- A hinge for a toy's jaw, which also holds its skull, bridging a gap between two ABS pieces. Four to a robot, so 400,000 a year.
- Datum: the face of the fixed piece, z = 0.
- Fixed piece: round 4.0 mm hole, 3.5 mm deep. The pin must not turn in it.
- Turning piece: round 4.0 mm hole from z = 5.5 to 7.7, then a 5.1 mm recess that is open at z = 9.0 or further out. Nothing may stand out of it.
- On the jaw, the pin passes through a 5.7 mm bore from z = 1.0 to 5.5.
- Side load on the turning hole: up to 8 N, from any direction.
- Pushed together by hand. It must stay in during play and still pull out for the next build.

One end must grip and the other must turn, and both holes measure 4.0 mm. The fixed end is a hexagon, 4.2 mm over its corners, which crush as it is pressed in. The turning end is round, 3.8 mm.

Between them, two 5.4 mm collars set the gap and clear the 5.7 mm bore. A 4.2 mm waist joins them and saves material.

The free end is split by a 1.4 mm slit and carries barbs 4.6 mm across, which open in the recess. Their backs slope at 45 degrees, so a firm pull closes them again. The tip stops at least 0.05 mm inside the recess.

The slit runs down to z = 3.3, which makes the prongs long and easy to close. It is also the weakest place. If one prong takes the 8 N alone, 8 × 3.3 = 26 N·mm over 0.67 mm³ gives 39 MPa. Acetal stands that, at about 65 MPa, and it slides well on ABS. The pins are moulded lying in the parting.

The part in CadQuery (millimetres):

```python
"""Long pivot pin."""

import cadquery as cq

BAR = 3.5  # thickness of every bar
HOLE = 4
COLLAR = 1  # gap that a pin's collar keeps between two bars
LAYER = BAR + COLLAR
SPACER = LAYER + COLLAR  # a long pin skips one layer
CRUSH = 0.2  # a pressed peg is a prism whose corners are this much larger than its round hole; only they give way, so it presses into ABS and acetal, never into SAN
RUN_D = 3.8
BARB_D = 4.6
COLLAR_D = 5.4
BARB_L, SPLIT, SEAT = 1.1, 1.4, 2.2  # a barb's length, the slit between two barbs, a pivot hole's bearing length
BARB_RAMP = 0.4  # height of the 45 degree back of a pivot pin's barb
TIP = 0.5
PLAY, END_FLOAT = 0.2, 0.15


def peg(length, hole=HOLE, sides=6):
    """A peg that presses into a round hole, down from the origin."""
    return (
        cq.Workplane("XY")
        .workplane(invert=True)
        .polygon(sides, hole + CRUSH)
        .extrude(length - TIP)
        .faces("<Z")
        .workplane()
        .polygon(sides, hole + CRUSH)
        .extrude(TIP, taper=25)
    )


def turned(profile):
    """Revolves a half section (r, z) about Z."""
    return cq.Workplane("XZ").polyline(profile).close().revolve(360, (0, 0), (0, 1))


PIN_END = BAR - 0.05


def shank(length):
    """Two collars with a waist between them."""
    c, w = COLLAR_D / 2, 2.1
    waist = [(c, COLLAR), (w, COLLAR), (w, length - COLLAR), (c, length - COLLAR)]
    return turned([(0, 0), (c, 0), *waist, (c, length), (0, length)])


gap = SPACER

r, barb = RUN_D / 2, gap + SEAT + END_FLOAT
top, foot = barb + BARB_L, barb - PLAY / 2
crest = foot + BARB_RAMP

barbs = turned(
    [(0, foot), (r, foot), (BARB_D / 2, crest), (BARB_D / 2, crest + 0.1), (r - 0.1, top), (0, top)]
).intersect(
    cq.Workplane("XY", origin=(0, 0, foot)).box(6, 2.4, top - foot, centered=(True, True, False))
)

run = turned([(0, gap - PLAY), (r, gap - PLAY), (r, barb + 0.2), (r - 0.15, top), (0, top)])

slit = cq.Workplane("XY", origin=(0, 0, gap - 2.2)).box(
    SPLIT, 6, top - (gap - 2.2), centered=(True, True, False)
)

result = peg(PIN_END).union(shank(gap - PLAY)).union(run).union(barbs).cut(slit)
```
